- This washer clamps a pump impeller on its shaft and keeps water out of the hub.
- Hub, datum at its front face: flat to 35 mm diameter, bore 22.2 mm. One keyway in the bore reaches 13.7 mm from the axis. The shaft ends 1 mm behind the face.
- Gasket between washer and hub: rubber, 28 x 34 mm, 1 mm thick.
- Screw: 3/8-16, 25.4 mm long, into the shaft's end, tightened to 17 N m. A copper ring 10 x 14 x 1 mm lies under its head.
- Surroundings: the front stands in the impeller's eye, in water up to 110 °C and 12 bar. The carbon steel shaft behind must stay dry.
- It turns with the shaft at 1,750 rpm.
- Quantity: 3,000 a year.

Two jobs meet on one face: carrying the screw's force and sealing the keyway. I separate them. A raised land of 28 mm diameter bears metal to metal on the hub, and a rebate outside it holds the gasket.

The keyway's corners reach 13.7 mm from the axis and the gasket begins at 14, so the seal lies wholly outside it. The rebate is 0.8 mm deep and squeezes the 1 mm rubber by 20%, however hard the screw is tightened.

The screw pulls with about 17 / (0.2 x 0.0095) = 8.9 kN. On 216 mm² of land that is 41 MPa.

The washer is 34 mm across and 9 mm thick, with a bevelled front edge. That thickness leaves 14.4 mm of screw in the shaft. The bore is 10 mm.

It stands in hot water, so it is stainless steel 303, which also turns well from bar. Both faces seal, so both are faced.

CAD program (FreeCAD, mm):

```python
"""Impeller washer. It bears on the hub close round the shaft; the gasket in its rebate keeps the water out of the keyway."""

import FreeCAD as App
import Part
from FreeCAD import Vector

NOSE_WASHER_D, NOSE_WASHER_BORE, NOSE_WASHER_THICK, NOSE_WASHER_RIM = 34, 10, 9, 6
HUB_GASKET_BORE = 28
GASKET_REBATE = 0.8


def outline(corners):
    """A face through corners (r, z), to be revolved about Z."""
    points = [Vector(r, 0, z) for r, z in corners]
    return Part.Face(Part.makePolygon(points + points[:1]))


bore, land, rim = NOSE_WASHER_BORE / 2, HUB_GASKET_BORE / 2, NOSE_WASHER_D / 2
washer = outline([(bore, 0), (land, 0), (land, GASKET_REBATE), (rim, GASKET_REBATE), (rim, NOSE_WASHER_RIM),
                  (rim - 4, NOSE_WASHER_THICK), (bore, NOSE_WASHER_THICK)]).revolve(Vector(0, 0, 0), Vector(0, 0, 1), 360)

result = washer
Part.show(result)
```
